- Carries the two condenser lenses under the lamp of an inverted microscope, above the dish.
- Datum: underside of the plate it hangs from, z downward.
- Plate: M60 x 0.75 inside thread, 6 mm deep, in a face 66 mm across.
- Glass: a stack 50 mm in diameter and 25.4 mm long (lens, spacer, lens), put in from below. Its top face must lie at z 36.5, so that the phase rings above are in focus. Its lenses have flat rims outside 47.4 mm diameter.
- A retaining ring, M52 x 0.75 and 5 mm tall, follows the glass. Its thread starts 2.5 mm below the glass.
- The stage is at z 147, and tall flasks need 70 mm free above it.
- Light from above fills 38 mm. Wiped with ethanol. 3,000 a year.

Everything here is round about one axis, so I turn it from 6061 tube and anodise it black.

The lens position sets the length. Glass from z 36.5 to 61.9 plus a 5 mm ring ends at 66.9, so the barrel stops at 67 and leaves 80 mm over the stage, 10 more than needed.

The glass rests against a 3 mm lip with a 47.6 mm opening, which touches only the flat rim. The bore round it is 50.1 mm, 0.05 mm of play a side, so the lenses drop in and are never pressed. The ring's thread ends short of the glass.

Above the lip the bore opens to 53 mm, well clear of the light. The M60 spigot has a relief groove at its root, so the 66 mm shoulder pulls up flat against the plate and squares the lenses to it. The lower rim has a 3.5 mm chamfer.

CAD program (build123d, mm):

```python
"""Condenser barrel. Its lower rim is at z = 0 and z runs up, so the plate's underside is at z = BARREL_L, 67.
STAGE_TOP, MOUNT_Z and BARREL_Z are heights in the whole microscope."""

import math
from build123d import *

FINE = 0.75  # pitch of the barrel's two threads
RUN_OUT, RELIEF = 1.4, 1.2  # plain length behind an inside thread, groove behind an outside one


def spigot(d, pitch, root, tip):
    """Profile of an outside thread with its relief, from the shoulder to the tip."""
    way, neck = math.copysign(1, tip - root), d / 2 - 0.8 * pitch
    return [(neck, root), (neck, root + way * RELIEF), (d / 2, root + way * RELIEF), (d / 2, tip - way * 0.4), (d / 2 - 0.4, tip)]


def socket(d, mouth, end):
    """Profile of a fine inside thread with its run-out, from the mouth inward."""
    core = (d - FINE) / 2
    return [(d / 2, mouth), (d / 2, end), (core, end), (core, end + math.copysign(RUN_OUT, end - mouth))]


def lens_seat(d, mouth, seat, glass):
    """Profile of a bore for glass of that diameter and length, with the thread for its ring."""
    way = math.copysign(1, mouth - seat)
    start = socket(d + 2, mouth, seat + way * (glass + 2))
    return start + [(d / 2 + 0.05, start[-1][1]), (d / 2 + 0.05, seat)]


STAGE_TOP = 200
BARREL_THREAD, THREAD_L = 60, 6
BIG_LENS = 50
MOUNT_Z = 357
PLATE_H = 10
BARREL_D, BARREL_Z, BARREL_SEAT = 66, STAGE_TOP + 80, 30.5
FRONT_LENS, BACK_LENS, CONDENSER_GAP = (2.9, 5.75), (2.5, 2.75), 20  # edge and bulge of each, and the spacer
CONDENSER_GLASS = FRONT_LENS[0] + CONDENSER_GAP + BACK_LENS[0]
BARREL_L = MOUNT_Z - PLATE_H - BARREL_Z
BARREL = [*lens_seat(BIG_LENS, 0, BARREL_SEAT, CONDENSER_GLASS)[::-1], (BARREL_D / 2 - 3.5, 0), (BARREL_D / 2, 3.5), (BARREL_D / 2, BARREL_L - 0.4), (BARREL_D / 2 - 0.4, BARREL_L),
          *spigot(BARREL_THREAD, FINE, BARREL_L, BARREL_L + THREAD_L - 0.4), (26.5, BARREL_L + THREAD_L - 0.4), (26.5, BARREL_SEAT + 3), (BIG_LENS / 2 - 1.2, BARREL_SEAT + 3), (BIG_LENS / 2 - 1.2, BARREL_SEAT)]
profile = BARREL

with BuildPart() as part:
    with BuildSketch(Plane.XZ):
        Polygon(*profile, align=None)
    revolve(axis=Axis.Z)

result = part.part
```
